On the outside of an organ clock's right wall, a 6 mm stud sticks out from the frame that holds the keys. To change the tune, the caretaker raises the stud by 4.4 mm. At all other times a latch has to keep it down.

Measured from the latch's pivot, a 2.9 mm screw, the stud's centre is 70 mm toward the back and 20 below. The stud carries a knob 20 mm across, whose inner face is 6 mm off the wall. A sprung washer, 7 mm across, sits under the latch and should hold it wherever it is left; it may swing up by 25°.

The frame's own weight keeps it down while it plays, so the latch only guards against rattle and careless hands. It is worked by finger several times a week. Twelve a year.

The load is slight, so the room decides. Between wall and knob there are 6 mm, and a flat lever of 2 mm sheet on its washer passes there easily. I cut it from mild steel.

From a pivot 70 mm in front of the stud, no arm would stop a careless hand: a stud pushed up would swing the arm up too. With 10 N on the washer, friction of 0.2 on two faces at 2.5 mm gives 10 N mm and the weight of so long an arm 4, together only 0.2 N at the stud. So I ask the wall's designer to move the screw's hole 70 mm back, to 20 mm straight above the stud's centre.

The latch is an upright strip 6 wide. It reaches 20 above the screw for the finger and 17 below, exactly to the top of the stud. Its foot is rounded to that radius about the screw, so the stud's push runs straight into the screw, even if the strip is left up to 10° askew. The foot is filed in place until it just slides over the stud. Round the 3.1 hole I leave a 14 mm disc, so the washer always has a full face to rub on.

Turned 25°, foot to the front, the strip frees the stud: raised, the stud's centre is 15.6 below the screw and 0.9 behind it, which is 7.4 from the strip's middle line, and 3 + 3 = 6 is enough. The 1.6 mm nail in the wall that ends the swing has to move with the screw: I ask for it 7.2 in front of the screw and 6.6 below, where it meets the foot's front edge at 25°.

The part in build123d (millimetres):

```python
"""Frame latch."""

import math
from build123d import *

RIGHT = (1, 0, 0)
BACK = (0, 1, 0)
UP = (0, 0, 1)
ON_FLOOR = (Align.CENTER, Align.CENTER, Align.MIN)
MIDDLE = [(0, 0)]


def heading(a, b):
    return math.degrees(math.atan2(b[1] - a[1], b[0] - a[0]))


def about(origin, *points):
    return [(p[0] - origin[0], p[1] - origin[1]) for p in points]


LEVER = 2  # sheet of levers, clicks and cams
RIGHT_SEAM = 453
STUD_D = 6
LIFT_KNOB_AT = (106, RIGHT_SEAM + STUD_D / 2)
LATCH_AT = (LIFT_KNOB_AT[0], LIFT_KNOB_AT[1] + 20)  # straight above the stud, so that its push runs into the screw
LATCH_W, LATCH_TOP = 6, 20  # the finger's end stands this high over the screw


def disc(d, centre=(0, 0)):
    with BuildSketch() as sketch:
        with Locations(centre):
            Circle(d / 2)
    return sketch.sketch


def bars(points, width):
    """A strip with round ends, through the points."""
    with BuildSketch() as sketch:
        for a, b in zip(points, points[1:]):
            with Locations(((a[0] + b[0]) / 2, (a[1] + b[1]) / 2)):
                SlotCenterToCenter(math.dist(a, b), width, rotation=heading(a, b))
    return sketch.sketch


def prism(sketches, axis, ends, mode=Mode.ADD):
    """Outlines in (y, z), (x, z) or (x, y), drawn out along the third axis."""
    plane, way = {"x": (Plane.YZ, RIGHT), "y": (Plane.XZ, BACK), "z": (Plane.XY, UP)}[axis]
    faces = [face for sketch in (sketches if isinstance(sketches, list) else [sketches]) for face in sketch.faces()]
    extrude([face.moved(Pos(Vector(way) * ends[0]) * plane.location) for face in faces], ends[1] - ends[0], dir=way, mode=mode)


def holes(points, way, d, depth):
    with Locations(*[Plane(point, z_dir=way).location for point in points]):
        Cylinder(d / 2, depth, align=ON_FLOOR, mode=Mode.SUBTRACT)


def plate(sketch, thickness, *drilled):
    """A flat piece with through holes, each set of them given as (diameter, points)."""
    with BuildPart() as part:
        prism(sketch, "z", (0, thickness))
        for d, points in drilled:
            holes([(*p, 0) for p in points], UP, d, thickness)
    return part.part


pivot, stud = about(LATCH_AT, LATCH_AT, LIFT_KNOB_AT)
foot = bars([pivot, stud], LATCH_W) & disc(2 * math.dist(pivot, stud) - STUD_D)  # rounded about the screw; filed to fit

result = plate(bars([pivot, (0, LATCH_TOP - LATCH_W / 2)], LATCH_W) + disc(14) + foot, LEVER, (3.1, MIDDLE))
```
